A steering servo stands on two posts above a crawler's front axle. The outer post rests on a link bracket, whose top is 4 mm above the axle tube. The inner post needs a seat at the same height, and this part provides it.

- The tube's top is a flat 15 mm wide. Two M3 screw positions lie across it, 5.1 mm each side of its centre line.
- On one of them stands the post, 8 mm across, with its long screw through the middle. The other takes an M3 x 10 button screw into the tube.
- Toward the gearbox, screw heads begin 3.1 mm from the line through the two positions.
- At servo stall the post pushes with 41 N along the tube, 40 N across it and 35 N up or down.
- Mud and splashes; 100 a year.

The block is a packing piece that must be flat, parallel and exactly as high as the bracket. I mill it from 6061-T6, 4 mm thick, so both posts stand level and the servo's ears aren't twisted.

It is 18 mm wide, 1.5 mm more than the tube on each side, because the post reaches 9.1 mm from the centre line. Toward the gearbox it stops 2.8 mm from the holes, which leaves 0.3 mm to the screw heads. The post overhangs that edge by 1.2 mm. Away from the gearbox there is room, so it runs on for 8 mm.

Two 3.2 mm holes, 10.2 mm apart, pass the screws. The button screw has 6 mm left for the tube and keeps the block from turning round the post. The loads are small beside the clamping of two M3 screws. One lower corner has a shallow step, and the corners are rounded by 1 mm.

CAD program (build123d, mm):

```python
"""Post block. z = 0 is the tube's top and y = 0 its centre line; the gearbox lies toward -x, and the line through the two holes is x = 1."""

from build123d import *

M3_CLEAR = 3.2
TUBE_HOLE = 5.1  # pairs of M3 holes, each side of the shaft
BRACKET_X = 49
BRACKET_BAR = 4
SERVO_HOLES = (48, 10)
POST_X = BRACKET_X - SERVO_HOLES[0]
BLOCK_X, BLOCK_W, BLOCK_STEP = (-1.8, 9), 18, (3.5, 1.5, 1.5)


def discs(*places):
    """Circles (x, y, diameter) as one sketch."""
    with BuildSketch() as sketch:
        for x, y, d in places:
            with Locations((x, y)):
                Circle(d / 2)
    return sketch.sketch


def panel(xs, ys, corner=0):
    with BuildSketch() as sketch:
        with Locations((sum(xs) / 2, sum(ys) / 2)):
            RectangleRounded(abs(xs[1] - xs[0]), abs(ys[1] - ys[0]), corner) if corner else Rectangle(abs(xs[1] - xs[0]), abs(ys[1] - ys[0]))
    return sketch.sketch


def about(size):
    return -size / 2, size / 2


def layer(sketch, low, high, mode=Mode.ADD, plane=Plane.XY):
    """Extrudes a sketch between two levels."""
    extrude(plane.offset(low) * sketch, high - low, dir=plane.z_dir, mode=mode)


def holes(places, d, low, high, plane=Plane.XY):
    layer(discs(*[(*place, d) for place in places]), low, high, Mode.SUBTRACT, plane)


with BuildPart() as block:
    layer(panel(BLOCK_X, about(BLOCK_W), 1), 0, BRACKET_BAR)
    layer(panel((-BLOCK_W, BLOCK_STEP[0]), (-BLOCK_W, BLOCK_STEP[1] - BLOCK_W / 2), 1.5), 0, BLOCK_STEP[2], Mode.SUBTRACT)
    holes([(POST_X, -TUBE_HOLE), (POST_X, TUBE_HOLE)], M3_CLEAR, 0, BRACKET_BAR)

result = block.part
```
